A torch mount on a welding robot is live at times, and the four M6 screws that hold it are not. This piece separates the mount's 68 mm disc from the 3 mm steel plate under the screw heads. From the disc's centre, the screws stand on a 50 mm circle at 45°, each in an insulating sleeve of 8 mm outside diameter. A 20 mm torch cable passes the centre, and the mount's arm, up to 23.2 mm wide at its root, rises from the disc above it. The steel plate reaches a radius of 32.5 mm and has a 25 mm wide slot for the arm. Each screw pulls with 2.5 kN. 200 a year.

It must insulate and not creep under 10 kN of clamping, so I choose phenolic laminate, 2 mm thick. The steel plate spreads the load over about 2,000 mm², which is 5 MPa on average.

The arm is in the way of a closed ring, so the piece is a horseshoe of 34 mm radius with a slot 24 mm wide from the centre upward. That clears the arm's root by 0.4 mm on each side and lets the cable through. The laminate stands out 1.5 mm past the steel at the rim and 0.5 mm in the slot, and the plate's edge stays 2.5 mm clear of the arm, which is only 20 mm wide at that height. Four 8.2 mm holes take the sleeves.

A laser would char the edge, and charred laminate conducts. So the piece is drilled and milled from sheet that is taped down.

The model, in OpenSCAD:

```openscad
// Insulating washer.

$fn = 180;

function polar(radius, angle) = radius * [cos(angle), sin(angle)];

function ring(circle, count, start = 0) =
    [for (k = [0 : count - 1]) polar(circle / 2, start + 360 * k / count)];

function arc(centre, radius, from, to) =
    let (steps = ceil($fn * abs(to - from) / 360))
    [for (k = [0 : steps]) centre + polar(radius, from + (to - from) * k / steps)];

TOOL_FLANGE = 68;
THICKNESS = 2;
TOOL_SCREWS = ring(50, 4, 45);
BUSH_HOLE = 8.2;

// A disc with a slot, twice gap wide, from its middle to +y.
module horseshoe(radius, gap, tip = 2) {
    reach = radius - tip + 0.02;
    height = sqrt(pow(reach, 2) - pow(gap + tip, 2));
    // direction in which the rim runs straight into the tip's rounding
    lean = atan2(height, gap + tip) - acos((radius - tip) / reach);

    polygon(concat(
        arc([0, 0], radius, -180 - lean, lean),
        arc([gap + tip, height], tip, lean, 180),
        arc([0, 0], gap, 0, -180),
        arc([-gap - tip, height], tip, 0, 180 - lean)
    ));
}

linear_extrude(height = THICKNESS)
    difference() {
        horseshoe(TOOL_FLANGE / 2, 12);
        // sleeves
        for (point = TOOL_SCREWS)
            translate(point)
                circle(d = BUSH_HOLE);
    }
```
